The floor of a benchtop chiller carries everything inside and lets in cooling air. Sizes in mm from the case's centre (x right, y rearwards) and the bench (z up).

- Underside at z 30.2; cover at x ±108.5, end panels at y ±203.8
- M4 from outside: cover y ±195, z 40; feet ±88/±185; panels ±25/±185
- M4 upwards: bulkhead ±95/-17; condenser ±76.1/140; level guide -62/-189, -48/-189; earth 94/120, 94/145
- Filter on rails beneath: seal 136 x 146 inside, centred at 0/70; M4 stop -92/70
- Tank: 4.8 mm screws at ±50/-137 and ±50/-47
- Compressor, 7.5 kg: M6 at x -90 and 80, y 22 and 92
- Drain, facing front: M12 shank with 11 mm flats, washer 20.5, x 80, z 45
- Air: 0.05 m³/s; no 12.5 mm sphere may pass
- Condensate ahead of y -7 drains
- Total 24.5 kg plus 3.5 l; 2,000 a year

The base must carry about 28 kg with a full tank and still be open enough to breathe. I fold it from 1.52 mm steel into a tray, then powder coat it. The walls are 19 mm high at the sides and 28 mm at the ends. The front one needs that height: the drain's washer reaches z 55.3, and the wall ends at z 58. A 12.2 x 11.2 mm hole grips the drain's flats, so the fitting cannot turn.

Air enters through 44 slots of 30 x 11 mm, too narrow for the 12.5 mm sphere. They open 145 cm², so the air passes at 0.05 / 0.0145 = 3.4 m/s. So many equal holes suit a turret punch, which makes each slot with one stroke.

An M4 thread cut in this sheet would have 1.52 / 0.7 = 2 turns. The twelve screw points for cover, feet and panels therefore get 5.4 mm holes for clinch nuts. Four 6 mm holes ahead of y -7 let condensate out.

The model, in CadQuery:

```python
"""Base. A tray with the air intake."""

import cadquery as cq

SIDES = (-1, 1)
THICK = 1.52
THIN = 1.21
WIDTH = 220
DEPTH = 430
HEIGHT = 375
INNER_X = WIDTH / 2 - THICK
PANEL_Y = 205
PANEL_Z = 29
BASE_Z, BASE_Y = PANEL_Z + THIN, PANEL_Y - THIN
FLOOR_Z = BASE_Z + THICK
BASE_SIDE_Y, BASE_SIDE_Z, BASE_END_X, BASE_END_Z = 202.5, 49, 98, 58
SCREW_Y, SCREW_Z = 195, 40
FOOT_X = 88
FOOT_Y = 185
CLINCH_HOLE = 5.4
KEYED_HOLE = (12.2, 11.2, 4)
WEEP_D, WEEP_X, WEEP_Y = 6, 70, (-165, -35)  # condensate and spills leave the wet side here
DRAIN_X = 80
DRAIN_Z = 45
TANK_Y = -92
RIM = (206, 164)
LEG = (50, 45)
GUIDE_Y = -175
GUIDE_LEG = (-68, -42)
COMPRESSOR = (-5, 57)
MOUNT_PITCH = (170, 70)
FIN = (250, 43)
FIN_T = 0.2
FIN_PITCH = 2
FIN_COUNT = 66
FIN_Y = 140.5
FIN_X = ((FIN_COUNT - 1) * FIN_PITCH + FIN_T) / 2
END_PLATE_Y = FIN_Y - FIN[1] / 2
INTAKE_Y, INTAKE_HOLE, INTAKE_PITCH, INTAKE_COUNT = 70, (30, 11), (33, 13), (4, 11)
FILTER = (180, 168)
BULKHEAD_Y = TANK_Y + RIM[1] / 2 + 3

COVER_SCREWS = [(e * SCREW_Y, SCREW_Z) for e in SIDES]
FEET = [(s * FOOT_X, e * FOOT_Y) for e in SIDES for s in SIDES]
PANEL_SCREWS = [(s * 25, e * FOOT_Y) for e in SIDES for s in SIDES]
TANK_SCREWS = [(s * LEG[0], TANK_Y + e * LEG[1]) for e in SIDES for s in SIDES]
BULKHEAD_STUDS = [(s * 95, BULKHEAD_Y - 10) for s in SIDES]
CONDENSER_STUDS = [(s * (FIN_X + 11), END_PLATE_Y + 21) for s in SIDES]
GUIDE_STUDS = [(sum(GUIDE_LEG) / 2 + s * 7, GUIDE_Y - 14) for s in SIDES]
EARTH_STUDS = [(94, y) for y in (145, 120)]
MOUNTS = [(COMPRESSOR[0] + s * MOUNT_PITCH[0] / 2, COMPRESSOR[1] + e * MOUNT_PITCH[1] / 2) for e in SIDES for s in SIDES]
FILTER_STOP = (-FILTER[0] / 2 - 2, INTAKE_Y)
WEEPS = [(s * WEEP_X, weep) for s in SIDES for weep in WEEP_Y]


def folded(plane, x, top, reach):
    """A floor with two walls bent up at -x and x, reaching both ways from plane."""
    inner, outer = THICK, 2 * THICK
    return (
        cq.Workplane(plane)
        .moveTo(-x, top)
        .lineTo(-x, BASE_Z + outer)
        .tangentArcPoint((outer, -outer))
        .lineTo(x - outer, BASE_Z)
        .tangentArcPoint((outer, outer))
        .lineTo(x, top)
        .lineTo(x - THICK, top)
        .lineTo(x - THICK, FLOOR_Z + inner)
        .tangentArcPoint((-inner, -inner))
        .lineTo(-x + outer, FLOOR_Z)
        .tangentArcPoint((-inner, inner))
        .lineTo(-x + THICK, top)
        .close()
        .extrude(reach, both=True)
    )


def holes(places, d):
    """Cutters for holes through the floor."""
    return cq.Workplane("XY").pushPoints(places).circle(d / 2).extrude(FLOOR_Z + THICK)


# side walls, with the floor cut back where the end walls go
base = folded("XZ", INNER_X, BASE_SIDE_Z, BASE_SIDE_Y)
notch_y = BASE_Y - 3 * THICK
for s in SIDES:
    base = base.cut(
        cq.Workplane("XY")
        .center(0, s * (notch_y + DEPTH) / 2)
        .rect(2 * (BASE_END_X + 2), DEPTH - notch_y)
        .extrude(HEIGHT)
    )

# end walls
base = base.union(folded("YZ", BASE_Y, BASE_END_Z, BASE_END_X))

# air intake
base = base.cut(
    cq.Workplane("XY", origin=(0, INTAKE_Y, 0))
    .rarray(*INTAKE_PITCH, *INTAKE_COUNT)
    .rect(*INTAKE_HOLE)
    .extrude(FLOOR_Z + THICK)
)

# holes in the floor
base = (
    base.cut(holes(FEET + PANEL_SCREWS + TANK_SCREWS, CLINCH_HOLE))
    .cut(holes(BULKHEAD_STUDS + CONDENSER_STUDS + GUIDE_STUDS + EARTH_STUDS + [FILTER_STOP], 4))
    .cut(holes(MOUNTS, 6))
    .cut(holes(WEEPS, WEEP_D))
)

# cover screws, through both side walls
base = base.cut(
    cq.Workplane("YZ").pushPoints(COVER_SCREWS).circle(CLINCH_HOLE / 2).extrude(WIDTH / 2, both=True)
)

# keyed hole for the drain
base = base.cut(
    cq.Workplane("XZ", origin=(DRAIN_X, -BASE_Y, DRAIN_Z))
    .rect(*KEYED_HOLE[:2])
    .extrude(2 * THICK, both=True)
    .edges("|Y")
    .fillet(KEYED_HOLE[2])
)

result = base
```
